- What the technician's finger pushes sideways to unlatch a power module. It covers the end of a steel spring.
- Datum: centre of the spring's entry into the part, on its mid-plane.
- Spring end: 13 wide, 0.8 thick, enters 10.8 mm, with 1 mm corner radii.
- On the face toward the mains plug, the spring has a lance 4 wide. Its free end lies 3.8 mm in from the entry and stands 0.57 mm proud; it must keep the part from being pulled off.
- The plug's side is 3.1 mm from the mid-plane. The module's outer side is 5.4 mm away on the other side and may not be passed.
- Up to 28 mm may project from the entry.
- Finger load: about 9 N, on the side away from the plug.
- Indoors, near mains: flame-retardant; maroon throughout.
- 100,000 a year.

A coloured, flame-retardant part that snaps onto steel suits injection moulding, here in PC-ABS V0. It is 21 long, 17 high and 3.2 mm thick, so 1.5 mm stays free to the plug.

At its mouth the slot is 0.3 mm wider and thicker than the spring end, which leaves walls of about 1 mm beside it. A slide in the mould forms it, and the slide's draft narrows this play to about 0.1 mm at the spring's tip. A window 5 x 7.5 mm opens the slot on the plug's side. The lance springs into it and catches its edge, with about 0.3 mm of play.

Two grooves on the other face give the finger grip. They lie beyond the end of the slot and are 1.6 mm deep, so the wall behind them stays 1.6 mm thick instead of forming a solid lump. Draft and rounded edges let the part leave the mould and suit the finger.

The model, in CadQuery:

```python
"""Release tab. Its origin is the middle of the slot's mouth."""

import cadquery as cq

LEAF_T = 0.8
TAB_Y, TAB_L, TAB_H, TAB_T = -11.5, 21, 17, 3.2
TONGUE_W, TONGUE_L = 13, 10.8
PANE_Y, PANE_L, PANE_H = -17.5, 5, 7.5


def tab_slot():
    return (
        cq.Workplane("XZ")
        .rect(LEAF_T + 0.3, TONGUE_W + 0.3)
        .extrude(TONGUE_L + 0.2, taper=0.5)
    )


outline = cq.Sketch().rect(TAB_L, TAB_H).vertices("<X").fillet(1.5)
tab = (
    cq.Workplane("YZ", origin=(0, -TAB_L / 2, 0))
    .placeSketch(outline)
    .extrude(TAB_T / 2, both=True, taper=1)
    .faces("<X or >X")
    .edges()
    .fillet(0.7)
    .cut(tab_slot())
)

pane = (
    cq.Workplane("YZ", origin=(TAB_T / 2, 0, 0))
    .pushPoints([(PANE_Y - TAB_Y, 0)])
    .placeSketch(cq.Sketch().rect(PANE_L, PANE_H).vertices().fillet(0.4))
    .extrude(-TAB_T / 2, taper=1)
)

# finger grooves
grooves = (
    cq.Workplane("YZ", origin=(-TAB_T / 2, 0, 0))
    .pushPoints([(-TAB_L + y, 0) for y in (3, 7.2)])
    .placeSketch(cq.Sketch().rect(3, TAB_H - 3.5).vertices().fillet(1))
    .extrude(TAB_T / 2, taper=2)
)

result = tab.cut(pane).cut(grooves)
```
